Behind the last reducer of a robot wrist, a frameless motor needs a case, so that motor, brake and encoder can be tried on the bench as one unit. Depths count back from the reducer's rear face. That face has a ring groove, 34 to 38 mm across and 1.2 mm deep, and six M2.5 screws on a 44 mm circle.

The screws end in the wrist housing, whose 50 mm seat has its floor at 2.5 mm; from there a 38.4 mm pocket runs to 17.8 mm. The 35 mm stator lies between 2 and 14 mm. An 8.5 mm shaft collar ends at 15.5 mm. A 20 mm brake with two M2 screws on a 16.4 mm circle fits behind, and the motor's leads leave 13 mm off centre. The joint's peak torque is 8.3 N m. Make 400 a year.

The case must centre the stator on the reducer and carry heat into the wrist, so I turn it from 6061 bar and leave it bare. One cup does both jobs.

Its front edge stands 1 mm into the reducer's groove at 37.96 mm diameter, which centres the motor. The stator is glued into a 35.05 mm bore against a step. That leaves a wall of about 1.45 mm, all that the 38 mm groove allows at the front edge. The same diameter clears the 38.4 mm pocket by 0.22 mm all round.

A flange, 49.96 mm across and 2.5 mm thick, is clamped between reducer and housing by the reducer's own six screws, so the case needs none there. On the bench, with no housing for these screws to end in, M2.5 nuts behind the flange hold case and reducer together. At 8.3 N m, friction at each screw has to hold 8.3 / 0.022 / 6 = 63 N.

The 3 mm floor has two M2 threads for the brake, a 9 mm hole that clears the shaft collar by 0.25 mm, and a countersunk 4 mm hole for the leads.

The part in build123d (millimetres):

```python
"""Twist case. z = 45 is the reducer's rear face, and the brief's depths run from there toward -z."""

import math
from collections import namedtuple
from build123d import *

Z = Vector(0, 0, 1)
LEAD_IN = 0.5
SLIP = 0.04  # a pilot is this much under its bore
PITCH = {2: 0.4, 2.5: 0.45, 3: 0.5, 4: 0.7, 5: 0.8, 6: 1, 8: 1.25}
CLEARANCE = {2: 2.2, 2.5: 2.9, 3: 3.4, 4: 4.5, 5: 5.5, 8: 8.4}
DOWN = (Align.CENTER, Align.CENTER, Align.MAX)


def ring(diameter, count, first=0, centre=(0, 0)):
    turns = [math.radians(first + k * 360 / count) for k in range(count)]
    return [(centre[0] + diameter / 2 * math.cos(t), centre[1] + diameter / 2 * math.sin(t)) for t in turns]


def on_z(z, spots):
    return [Vector(x, y, z) for x, y in spots]


def section(points):
    """Half of a round piece's section, as (radius, z) or (radius, z, fillet), to be revolved about Z."""
    with BuildSketch() as sketch:
        with BuildLine():
            Polyline(*(p[:2] for p in points), close=True)
        make_face()
        for r, z, size in (p for p in points if len(p) == 3):
            fillet(sketch.vertices().sort_by_distance((r, z))[0], size)
    return Plane.XZ * sketch.face()


Holes = namedtuple("Holes", "kind at out d depth through head along", defaults=(False, None, None))


def tapped(at, out, size, depth, through=False):
    return Holes("tap", at, out, size, depth, through)


def drilled(at, out, d, depth, head=None):
    return Holes("drill", at, out, d, depth, True, head)


def clear(at, out, size, depth):
    return drilled(at, out, CLEARANCE[size], depth)


def pilot_drill(h):
    """Diameter and depth of the drill before a tap or a reamer."""
    if h.kind == "tap":
        return round((h.d - PITCH[h.d]) * 20) / 20, h.depth + 3 * PITCH[h.d]
    return h.d - 0.2, h.depth + 1


def cut_holes(table):
    for h in table:
        if h.kind == "slot":
            cut_notches([Notch(p - h.along, p + h.along, h.out, h.d, h.depth) for p in h.at])
            continue
        with Locations([Plane(p, z_dir=h.out).location for p in h.at]):
            Cylinder(h.d / 2, h.depth, align=DOWN, mode=Mode.SUBTRACT)
            if h.kind in ("tap", "ream") and not h.through:
                Cylinder(pilot_drill(h)[0] / 2, pilot_drill(h)[1], align=DOWN, mode=Mode.SUBTRACT)
            if h.kind == "seat":
                Cone(h.d / 2, h.d / 2 + LEAD_IN, LEAD_IN, align=DOWN, mode=Mode.SUBTRACT)
            if h.head and h.head[1]:
                Cylinder(h.head[0] / 2, h.head[1], align=DOWN, mode=Mode.SUBTRACT)
            elif h.head:
                Cone(h.d / 2, h.head[0] / 2, (h.head[0] - h.d) / 2, align=DOWN, mode=Mode.SUBTRACT)


Notch = namedtuple("Notch", "start end out width depth")  # runs from outside the piece to its round end


def cut_notches(table):
    for n in table:
        with BuildSketch(Plane((n.start + n.end) / 2, x_dir=n.end - n.start, z_dir=n.out)) as slot:
            SlotCenterToCenter((n.end - n.start).length, n.width)
        extrude(slot.sketch, -n.depth, mode=Mode.SUBTRACT)


Bearing = namedtuple("Bearing", "number bore inner outer width")  # thin ball bearings of ISO 15, sealed on both sides
B6701 = Bearing(6701, 12, 14, 18, 4)
Unit = namedtuple("Unit", "flange rim bolts face length ring spline bearing bore count screw ring_count closed", defaults=(False,))
SIZE_11 = Unit(50, 11, 44, 38, 17, 31.5, 26, B6701, 6, 6, 2.5, 8, True)
MOTOR_GROOVE = (34, 38, 1.2)  # in the back of a closed unit, for a motor's spigot: inside, outside, depth
ROTOR_SHOULDER = -2


def rim_spots(u, centre=(0, 0)):
    return ring(u.bolts, u.count, 180 / u.count, centre)


GLUE_GAP = 0.05
TWIST_SEAT, CASE_SEAT, CASE_BACK, CASE_FLOOR, CASE_D = 45, 42.5, 27.5, 30.5, MOTOR_GROOVE[1]
STATOR_D = 35
STATOR_LENGTH = 12
LEAD_WAY = -13
STATOR_SEAT = TWIST_SEAT + ROTOR_SHOULDER - STATOR_LENGTH
BRAKE_SCREWS = ring(16.4, 2, 90)
CASE_R, CASE_RIM, CASE_BORE, CASE_END = (CASE_D - SLIP) / 2, (SIZE_11.flange - SLIP) / 2, (STATOR_D + GLUE_GAP) / 2, TWIST_SEAT + 1
CASE_PROFILE = [(4.5, CASE_BACK), (CASE_R - LEAD_IN, CASE_BACK), (CASE_R, CASE_BACK + LEAD_IN), (CASE_R, CASE_SEAT), (CASE_RIM, CASE_SEAT), (CASE_RIM, TWIST_SEAT),
                (CASE_R, TWIST_SEAT), (CASE_R, CASE_END - 0.3), (CASE_R - 0.3, CASE_END), (CASE_BORE + 0.3, CASE_END), (CASE_BORE, CASE_END - 0.3),
                (CASE_BORE, STATOR_SEAT), (CASE_BORE - 1.5, STATOR_SEAT), (CASE_BORE - 1.5, CASE_FLOOR), (4.5, CASE_FLOOR)]
CASE_HOLES = [clear(on_z(CASE_SEAT, rim_spots(SIZE_11)), -Z, 2.5, TWIST_SEAT - CASE_SEAT),
              tapped(on_z(CASE_BACK, BRAKE_SCREWS), -Z, 2, CASE_FLOOR - CASE_BACK, True),
              drilled(on_z(CASE_BACK, [(LEAD_WAY, 0)]), -Z, 4, CASE_FLOOR - CASE_BACK, (5, 0))]

with BuildPart() as part:
    revolve(section(CASE_PROFILE), Axis.Z)
    cut_holes(CASE_HOLES)

result = part.part
```
